- Closes the top of a cast iron box that holds a circuit board on a robot arm; taken off to reach the plugs.
- Box rim: 112 × 180 mm outside, narrowed by the casting's draft to 108.5 mm at its two short ends, walls 8 mm thick, milled flat. Datum: its centre.
- Four M4 threads in the rim's corner bosses, at ±46 along the short side and ±81 along the long side.
- A closed-cell foam sheet, 2 mm thick, lies between and is squeezed to 1.4 mm.
- Oily dust outside, IP40.
- A fitter may lean on it with 100 N.
- 300 a year.

A flat plate does the whole job, because the foam takes up small errors of the rim. I laser-cut it from 2 mm DC01, tumble the edges and paint it.

The thickness comes from the hand load. Even if only a 60 mm wide strip carries 100 N across the full 112 mm, it bends by 100 × 112³ / (48 × 206,000 × 40) = 0.36 mm, less than the foam's 0.6 mm squeeze, so the joint stays closed.

The outline is 110 × 180 mm with 4 mm corners, 1 mm inside the rim at the middle of each long edge. Toward the ends, where the rim narrows, the lid stands out by up to 0.7 mm, but it still covers the whole wall. Four 4.5 mm holes leave the M4 screws a little play, so the lid needs no fitting.

CAD program (build123d, mm):

```python
"""Lid. Its underside is on z = 0, its short side runs along X, and the rim's centre lies at X = -174, Y = 0."""

import math
from build123d import *

CLEARANCE = {3: 3.4, 4: 4.5, 5: 5.5, 6: 6.6, 8: 9, 10: 11, 14: 15.5}


def corners(x, y, about=(0, 0)):
    return [(about[0] + i * x, about[1] + j * y) for i, j in ((1, 1), (-1, 1), (-1, -1), (1, -1))]


def belt_path(circles):
    """A closed outline laid anticlockwise round circles (x, y, radius, bow). bow is the radius of the run to the next circle: hollow if positive,
    bulging if negative, straight if left off. A negative radius is an inside corner. Gives (start, end, centre, radius) of each line and arc;
    an arc's radius is positive if it turns left."""
    runs = []
    for (x0, y0, r0, *bow), (x1, y1, r1, *_) in zip(circles, [*circles[1:], circles[0]]):
        a, b = complex(x0, y0), complex(x1, y1)
        span, along = abs(b - a), (b - a) / abs(b - a)
        if bow and bow[0]:
            bow = bow[0]
            forward = ((bow + r0) ** 2 - (bow + r1) ** 2 + span ** 2) / (2 * span)
            centre = a + along * complex(forward, -math.copysign(math.sqrt((bow + r0) ** 2 - forward ** 2), bow))
            runs.append((a + (centre - a) * r0 / (bow + r0), b + (centre - b) * r1 / (bow + r1), centre, -bow))
        else:
            out = along * complex((r0 - r1) / span, -math.sqrt(1 - ((r0 - r1) / span) ** 2))
            runs.append((a + out * r0, b + out * r1, None, 0))
    path = []
    for (x, y, r, *_), before, run in zip(circles, [runs[-1], *runs], runs):
        path += [(before[1], run[0], complex(x, y), r), run]
    return path


def belt(circles):
    with BuildSketch() as sketch:
        with BuildLine():
            for start, end, centre, radius in belt_path(circles):
                if centre is None:
                    Line((start.real, start.imag), (end.real, end.imag))
                else:
                    middle = centre - 1j * radius * (end - start) / abs(end - start)
                    ThreePointArc(*[(p.real, p.imag) for p in (start, middle, end)])
        make_face()
    return sketch.sketch


def oblong(x0, y0, x1, y1, radius):
    return [(x, y, radius) for x, y in corners((x1 - x0) / 2 - radius, (y1 - y0) / 2 - radius, ((x0 + x1) / 2, (y0 + y1) / 2))]


REAR_BOX = (-230, 165, -118, 240)
REAR_BOX_HALF = 90
LID_SCREWS = corners(46, 81, ((REAR_BOX[0] + REAR_BOX[2]) / 2, 0))
LID = 2
LID_OUTLINE = oblong(REAR_BOX[0] + 1, -REAR_BOX_HALF, REAR_BOX[2] - 1, REAR_BOX_HALF, 4)
LID_CUT = (LID_OUTLINE, [(LID_SCREWS, CLEARANCE[4])])


def blank(outline, holes):
    with BuildSketch() as sketch:
        add(belt(outline))
        for spots, d in holes:
            with Locations(*spots):
                Circle(d / 2, mode=Mode.SUBTRACT)
    return sketch.sketch


with BuildPart() as lid:
    extrude(blank(*LID_CUT), amount=LID, dir=(0, 0, 1))

result = lid.part
```
